A trailer mover pulls 2,500 kg trailers over concrete, gravel and grass on two endless tracks. 2,000 tracks are needed a year.

- Two drums, 404 mm between axles, drive it from inside. Each has 41 grooves at 8.596 mm pitch on a 56.1 mm pitch radius. A groove is 5.6 mm wide at the top, 4 mm at the floor and 3.8 mm deep; the drum's outside radius is 55.5 mm.
- Discs on the drums leave 147 mm for its width.
- A bought endless band, 142 × 1.2 mm and 1,160 mm long, lies on the pitch line inside the track and carries the pull: 1,426 N, half as much again at peak.
- The track carries 1,660 N of weight and slides sideways when the machine turns on the spot.
- Between the drums, four rollers of 40 mm diameter run on the tips of its teeth along the ground and share the weight. Guide strips, also 147 mm apart, hold its edges there.
- The hull's wings pass 76 mm above the axle line.
- Sun, rain and mud.

Weather and scrubbing call for chloroprene rubber, pressed and cured round the band in a toothed mould. The band takes the tension, so the rubber only has to bear the weight in compression, transmit shear and grip the ground.

The loop's length fixes 1,160 / 8.596 = 135 teeth. They are 3.5 mm high and 4.6 mm wide at the root, which leaves 0.5 mm each side and 0.3 mm below in the drum's grooves. The track is 146 mm wide, 0.5 mm clear of each disc.

Outside, 45 rows of blocks stand 9 mm high, one row to every three teeth, and reach a radius of 68 mm. Blocks narrow from 15.4 mm at the root to 10 mm at the top; the 10.4 mm between roots lets the track bend round the drums. Each row has blocks 48, 32 and 34 mm long with 16 mm gaps. Every third row is reversed, so its gaps meet its neighbours' over only 2 mm at the root, and 45 rows close the pattern.

The model, in build123d:

```python
"""Track."""

import functools
import math
from build123d import *

axle_z = 68
wheelbase = 404
axle_y = wheelbase / 2
belt_width = 146
belt_back_r, tread_r = 59, axle_z
belt_teeth, drum_teeth, teeth_per_row = 135, 41, 3
tooth_pitch = 2 * wheelbase / (belt_teeth - drum_teeth)
pitch_r = drum_teeth * tooth_pitch / (2 * math.pi)
tooth_root, tooth_tip, tooth_h = 4.6, 3, 3.5
block_root, block_top, block_end_slope = 16, 10, 1
block_lengths, block_gap = (48, 32, 34), 16  # from the inner edge; every third row is reversed
reversed_row_at = 368  # along the top run
cord_t, cord_margin = 1.2, 2  # on the pitch line
belt_root_r = pitch_r - cord_t / 2  # the band lies on the lands between the teeth, of the mould's core as of the drums


def shape_of(points, plane=Plane.XY):
    """A face inside the points."""
    area = sum(a[0] * b[1] - a[1] * b[0] for a, b in zip(points, [*points[1:], points[0]]))
    with BuildSketch(plane) as sketch:
        Polygon(*(points if area > 0 else points[::-1]), align=None)
    return sketch.sketch


def on_belt(run):
    """The place at this distance along the belt's pitch line: the origin lies on the line between the axles, and +y points outward."""
    wrap = math.pi * pitch_r
    half, run = divmod(run % (2 * (wheelbase + wrap)), wheelbase + wrap)
    place = Pos(run - axle_y, 0) if run <= wheelbase else Pos(axle_y, 0) * Rot(Z=-math.degrees((run - wheelbase) / pitch_r))
    return Rot(Z=180 * half) * place


def tread_block(z0, z1):
    with BuildPart() as block:
        for y, width, short in ((belt_back_r - 1, block_root, 0), (tread_r, block_top, block_end_slope)):
            a, b = z0 + short * (z0 > 0), z1 - short * (z1 < belt_width)
            with BuildSketch(Plane.XZ.offset(-y)):
                with Locations((0, (a + b) / 2)):
                    Rectangle(width, b - a)
        loft(ruled=True)
    return block.part


def belt_inside():
    """What the belt encloses, with a gap for each of its teeth."""
    tooth = shape_of([(x * width / 2, y) for width, y, way in ((tooth_root, belt_root_r + 0.1, 1), (tooth_tip, belt_root_r - tooth_h, -1)) for x in (way, -way)])
    with BuildSketch() as inside:
        SlotCenterToCenter(wheelbase, 2 * belt_root_r)
        add([on_belt(reversed_row_at + k * tooth_pitch) * tooth for k in range(belt_teeth)], mode=Mode.SUBTRACT)
    return inside.sketch


@functools.cache
def track_skin():
    """All that the tread encloses."""
    rows = []
    for lengths in (block_lengths[::-1], block_lengths, block_lengths):
        starts = [sum(lengths[:k]) + k * block_gap for k in range(len(lengths))]
        rows.append([tread_block(z, z + length) for z, length in zip(starts, lengths)])
    with BuildPart() as skin:
        with BuildSketch():
            SlotCenterToCenter(wheelbase, 2 * belt_back_r)
        extrude(amount=belt_width)
        add([on_belt(reversed_row_at + k * teeth_per_row * tooth_pitch) * block for k in range(belt_teeth // teeth_per_row) for block in rows[k % len(rows)]])
    return skin.part


def make_track_cord():  # carries the pull; it is drawn taut over the mould's core, and the teeth flow through its open weave
    with BuildPart() as cord:
        with BuildSketch(Plane.XY.offset(cord_margin)):
            SlotCenterToCenter(wheelbase, 2 * (belt_root_r + cord_t))
            SlotCenterToCenter(wheelbase, 2 * belt_root_r, mode=Mode.SUBTRACT)
        extrude(amount=belt_width - 2 * cord_margin)
    return cord.part


with BuildPart() as track:
    add(track_skin())
    extrude(belt_inside(), belt_width, dir=(0, 0, 1), mode=Mode.SUBTRACT)
    add(make_track_cord(), mode=Mode.SUBTRACT)

result = track.part
```
